The operator turns a 3 mm pitch lead screw with this part to move a slide, many turns at a time and to a fraction of a millimetre. The screw's end is a 10 mm journal, 52 mm long beyond the seat of this part, with a flat 8 mm long centred 20 mm from the seat. The slide's plate passes overhead: its underside is 26.5 mm above the screw's axis, and at full travel it reaches 24 mm past the seat. A bought crank grip, 14 mm across with an M5 stud 10 mm long, is to be fitted. Turning takes under 1 N m. Hands may be gloved and wet. We make 20 a year.

Fine setting wants a rim to turn by the fingertips, and 60 mm across suits a gloved hand. Its 30 mm radius is more than the 26.5 mm under the slide's plate, so the rim has to stand beyond the plate's reach. A slim hub, 20 mm across and 40 long, puts it 16 mm clear at full travel.

The rim is 14 mm wide with chamfered edges and a coarse straight knurl. On a smooth rim wet gloves would slip: 1 N m takes 33 N round the rim, and at a friction of about 0.2 that is a pinch of 83 N between thumb and finger, too much for fine setting. The knurl has 118 grooves at 1.6 mm pitch, 0.6 mm deep, which run out in the chamfers. The glove beds into them, and a 45 degree flank holds it like a friction of 1.5. If only a third of the pinch bears on flanks, the rim as a whole holds like 0.63, and a pinch of 26 N is enough. The knurl is rolled before anodising, on a rim turned about 0.5 mm under size, because rolling raises the crests. The crank sits at 20 mm radius for fast winding, where 1 N m takes 50 N. Its thread goes right through the rim.

The part is round throughout, so it is turned from 6061 bar and black anodised. The bore is reamed to 10 mm, and an M5 set screw half-way along the hub bears on the journal's flat.

The model, in CadQuery:

```python
"""Handwheel."""

import cadquery as cq

HANDWHEEL_D, HANDWHEEL_HUB, HANDWHEEL_GRIP, HANDWHEEL_BORE = 60, (20, 40), 14, 10  # the long hub sets the rim beyond the slide's reach
CRANK_R = 20
KNURL = (118, 0.6)  # grooves round the rim, at 1.6 pitch, and their depth: wet gloves slip on a smooth one

r, (hub, neck), bore = HANDWHEEL_D / 2, HANDWHEEL_HUB, HANDWHEEL_BORE / 2
top = neck + HANDWHEEL_GRIP

wheel = (
    cq.Workplane("XZ")
    .polyline([(bore, 0), (hub / 2 - 0.5, 0), (hub / 2, 0.5), (hub / 2, neck), (r - 1.5, neck), (r, neck + 1.5), (r, top - 1.5), (r - 1.5, top), (bore, top)])
    .close()
    .revolve(360, (0, 0, 0), (0, 1, 0))
)
wheel = wheel.cut(cq.Workplane("XZ", origin=(0, hub / 2, neck / 2)).circle(5 / 2).extrude(hub / 2))
wheel = wheel.cut(cq.Workplane("XY", origin=(0, -CRANK_R, top)).circle(5 / 2).extrude(-HANDWHEEL_GRIP))

grooves = (
    cq.Workplane("XY", origin=(0, 0, neck))
    .polarArray(r, 180 / KNURL[0], 360, KNURL[0])  # half a pitch round, so that a crest lies on the rim's seam
    .polygon(4, 2 * KNURL[1])  # its inner corner cuts a 90 degree groove
    .extrude(HANDWHEEL_GRIP)
)
wheel = wheel.cut(grooves)  # the grooves run out in the chamfers

result = wheel
```
